Inside a speed controller for air cylinders, this part lets supply air flow down to the cylinder freely but blocks the air that returns, which must then pass a needle. It sits on a post in a 5 mm bore, in a groove with a 3 mm root; taking the groove's lower side as zero, its upper side is at 1.9 mm, and the post is 4.2 mm across on both sides. Pressure reaches 0.7 MPa from either side, supply must get through from less than 0.1 MPa, and 40,000 are needed a year.

A ball and spring would need more room than the 1 mm between root and bore. A nitrile U-seal does both jobs in one moulding. Its lips point down, to the cylinder: returning air fills the hollow and spreads the outer lip against the bore, while supply air folds it in.

The outer lip is 0.27 mm thick at its root and 0.33 near its edge, and 5.15 across as moulded, so it touches the bore with at least 0.075 a side even without pressure. I estimate that it lifts at 0.04 MPa, still to be tested. The heel is only 4.4 mm across, about 4.47 once stretched onto the root, and leaves a ring of about 3.9 mm² for the supply air. It is 1 mm thick and leans on the groove's upper side when the air returns.

The seal's bore is 2.9 mm, which grips the 3 mm root, and its length of 1.8 leaves 0.1 of play. It stretches over the 4.2 mm post when fitted.

The model, in CadQuery:

```python
"""Check seal. A U-seal with its lips down, toward the cylinder. z = 0 is its lower end, 0.1 above the groove's lower side while returning air holds it up. Its heel stands clear of the bore: supply air folds the thin outer lip in, exhaust air spreads it."""

import cadquery as cq

BREAK = 0.15  # height of the bevel on the lip's edge, and of the lip's outer root above the hollow's floor
SLIP = 0.05
CHECK_ROOT = 3
CHECK_L, CHECK_HEEL, CHECK_HEEL_D, CHECK_LIP_D, CHECK_LIP, CHECK_GRIP = 1.8, 1, 4.4, 5.15, 0.25, 0.1  # U-seal, whose lip should lift at 0.04 MPa, still to be tested


def half_section(*corners):
    """The section of a round piece, from its corners as (diameter, z)."""
    return cq.Workplane("XZ").polyline([(d / 2, z) for d, z in corners]).close()


CHECK_BORE, CHECK_HOLLOW, CHECK_LIP_Z = CHECK_ROOT - CHECK_GRIP, CHECK_L - CHECK_HEEL, 2 * SLIP
CHECK_GROOVE = [(CHECK_BORE + 2 * CHECK_LIP, 0), (CHECK_ROOT + 2 * CHECK_LIP, CHECK_HOLLOW), (CHECK_HEEL_D - 2 * CHECK_LIP + SLIP, CHECK_HOLLOW), (CHECK_LIP_D - 2 * (CHECK_LIP + SLIP), CHECK_LIP_Z)]

seal = half_section((CHECK_BORE, 0), *CHECK_GROOVE, (CHECK_LIP_D - 2 * SLIP, CHECK_LIP_Z), (CHECK_LIP_D, CHECK_LIP_Z + BREAK), (CHECK_HEEL_D, CHECK_HOLLOW + BREAK),
                    (CHECK_HEEL_D, CHECK_L), (CHECK_BORE, CHECK_L)).revolve(360, (0, 0, 0), (0, 1, 0))

result = seal
```
